One rail forms the left front edge of a machine guard: up from the stand, round the top front corner, and back along the roof. The operator's head and arms are near that corner, so nothing there may be sharp or stick out.

Datum: the point where the centre lines of upright and top run would meet; distances down and rearwards.

- Stand: two M5 screws from the left, 628 and 720 mm down, through a 20 mm spacer into a slotted leg.
- A side bar meets the upright from behind, 368 mm down.
- Cross beams meet the top run from the right, 375 and 540 mm back; a post meets it from below, 540 mm back.
- Bars, beams and post are 30 mm slotted profile. Each ends in an M8 screw whose head slides into a slot and is tightened by a key from the far side.
- Panes and brackets must fasten anywhere along the rail.

A gas spring pushes on it with 150 N. Five a year, indoors.

Nearly everything that meets this rail uses slots, so it is 30 mm slotted 6063 profile too. A mitred corner would need a joint just where the operator leans in. One bent length gives a smooth corner and keeps the slots running through it.

The centre line bends at 135 mm. The outer face then stretches by 15/135, about 11 %, more than hardened 6063-T6 can be trusted to take. The profile is therefore bent soft and aged to T6 afterwards.

The upright ends 745 mm below the datum, just under the lower stand screw. The top run ends 560 mm back, past the last beam.

Each bar, beam and post needs its M8 head tightened inside the slot, so a 7 mm hole crosses the rail at every joint for the key. The two M5 screws to the stand are sunk 9.5 mm into the outer face, so no head stands out.

All holes are drilled after bending, when the distances from the corner can be measured.

CAD program (CadQuery, mm):

```python
"""Left curved rail."""

import cadquery as cq

CLEAR = {3: 3.4, 4: 4.5, 5: 5.5, 6: 6.6, 8: 9}
COUNTERBORE = {3: 6.5, 4: 8, 5: 9.5, 6: 11, 8: 15}
HEAVY, LIGHT = 40, 30
SLOT, CORE = 8.2, 6.8
PROFILE = {HEAVY: (4.3, 10, 8, 12.3, 7, 15, 3), LIGHT: (2.2, 8.3, 5.3, 9, 3.2, 11.6, 2)}
KEY_HOLE = 7
STAND_D = 800
LEG_Y = (HEAVY / 2, 280, STAND_D - HEAVY / 2)
TOWER_Y = (560, STAND_D - LIGHT / 2)
GUARD_TOP = 1250
GUARD_BOTTOM = 490
BEND_R = 135
GUARD_Y = LEG_Y[0]
GUARD_Z = GUARD_TOP - LIGHT / 2
SIDE_BAR_Z = 867
SPACER_Z = 505
SPACER_FIX = (10, 102)
GUARD_SINK = 9.5
HINGE_Y = 378
HINGE_HOLE = 17


def profile_section(size):
    lip, chamber, wall, floor, void, place, radius = PROFILE[size]
    half = size / 2
    flank = [
        (SLOT / 2, half),
        (SLOT / 2, half - lip),
        (chamber, half - lip),
        (chamber, half - wall),
        (chamber + wall - floor, half - floor),
    ]
    slot = [*flank, *[(-x, y) for x, y in flank[::-1]], flank[0]]
    section = cq.Sketch().rect(size, size).vertices().fillet(radius).reset()
    for angle in (0, 90, 180, 270):
        section = section.polygon(slot, angle=angle, mode="s")
    return (
        section.circle(CORE / 2, mode="s")
        .rarray(2 * place, 2 * place, 2, 2)
        .circle(void / 2, mode="s")
        .reset()
    )


def bent_bar(leg, top):
    """Light profile bent square: its centre lines meet at the origin, the leg hangs down and the top runs rearward."""
    section = profile_section(LIGHT)
    start = cq.Workplane("XY", origin=(0, 0, -BEND_R))
    upright = start.placeSketch(section).extrude(BEND_R - leg)
    bend = start.placeSketch(section).revolve(90, (0, BEND_R, 0), (-1, BEND_R, 0))
    arm = cq.Workplane("XZ", origin=(0, BEND_R, 0)).placeSketch(section).extrude(BEND_R - top)
    return upright.union(bend).union(arm)


rail = bent_bar(GUARD_Z - GUARD_BOTTOM, TOWER_Y[0])

rail = (
    rail.copyWorkplane(cq.Workplane("XZ", origin=(0, -LIGHT / 2, 0)))
    .pushPoints([(0, SIDE_BAR_Z - GUARD_Z)])
    .hole(KEY_HOLE)
)
rail = (
    rail.copyWorkplane(cq.Workplane("XY", origin=(0, 0, LIGHT / 2)))
    .pushPoints([(0, TOWER_Y[0] - GUARD_Y)])
    .hole(KEY_HOLE)
)
rail = (
    rail.copyWorkplane(cq.Workplane("YZ", origin=(LIGHT / 2, 0, 0)))
    .pushPoints([(y - GUARD_Y, 0) for y in (HINGE_Y + HINGE_HOLE, TOWER_Y[0])])
    .hole(KEY_HOLE)
)
rail = (
    rail.copyWorkplane(cq.Workplane("ZY", origin=(-LIGHT / 2, 0, 0)))
    .pushPoints([(SPACER_Z + z - GUARD_Z, 0) for z in SPACER_FIX])
    .cboreHole(CLEAR[5], COUNTERBORE[5], GUARD_SINK)
)

result = rail
```
